We need the long side member of a welded chassis for a 75 kg outdoor robot. Measure from its front end. Five cross tubes, 25 mm square, butt against the inner face at 12.5, 235.5, 359.5, 585 and 815 mm; the last ends flush with the member. A steel wheel plate is welded to the outer face from 117.5 to 247.5 mm, and a castor pad under it from 617.5 to 757.5 mm. A 3 mm floor lies on top and is held by 4.2 mm tapping screws at 17.5, 212.5, 407.5, 602.5 and 797.5 mm. Take 735 N midway between wheel and castor, which stand 505 mm apart; that includes a factor of two for bumps. It lives outdoors and is painted with the frame. 200 a year.

The member is a straight beam with welded neighbours on three faces, so I saw it from 25 x 25 x 1.5 mm square steel tube. It matches the cross tubes' height, so the floor lies flat across every joint. Its length is 827.5 mm, ending flush with the last cross tube.

The load gives 735 x 505 / 4 = 93 N m. With a screw hole in the top wall the section modulus is about 890 mm³, so the stress is about 105 MPa, under half the yield of S235. Aluminium would save weight but could not be welded to steel wheel plates.

The only machining is five 3.3 mm pilot holes through the top wall for the floor's screws. The bottom wall stays whole, since it carries the tension.

CAD program (build123d, mm):

```python
"""Frame rail.

X is forward, Z up; the origin is at the middle of the tube, 413.75 behind its front end.
CROSS_X and RAIL_SCREW_X are measured from the wheel's axle, 182.5 behind that end.
"""

from build123d import *

TUBE = 25
TUBE_WALL = 1.5
TUBE_R = 3
CROSS_X = (170, -53, -177, -402.5, -632.5)
FRAME_FRONT, FRAME_REAR, FRAME_MIDDLE = CROSS_X[0] + TUBE / 2, CROSS_X[-1] - TUBE / 2, (CROSS_X[0] + CROSS_X[-1]) / 2
RAIL_SCREW_X, TAPPING = [165 - 195 * k for k in range(5)], (4.2, 9.5, 3.3)  # tapping screws: thread, length, pilot
UNDER = (Align.CENTER, Align.CENTER, Align.MAX)


def plain_hole(d, depth):
    """Sunk from each current location."""
    Cylinder(d / 2, depth, align=UNDER, mode=Mode.SUBTRACT)


def frame_section():
    with BuildSketch() as section:
        RectangleRounded(TUBE, TUBE, TUBE_R)
        RectangleRounded(TUBE - 2 * TUBE_WALL, TUBE - 2 * TUBE_WALL, TUBE_R - TUBE_WALL, mode=Mode.SUBTRACT)
    return section.sketch


with BuildPart() as rail:
    extrude(Plane.YZ * frame_section(), amount=(FRAME_FRONT - FRAME_REAR) / 2, both=True)
    with Locations(*[(x - FRAME_MIDDLE, 0, TUBE / 2) for x in RAIL_SCREW_X]):
        plain_hole(TAPPING[2], TUBE_WALL)

result = rail.part
```
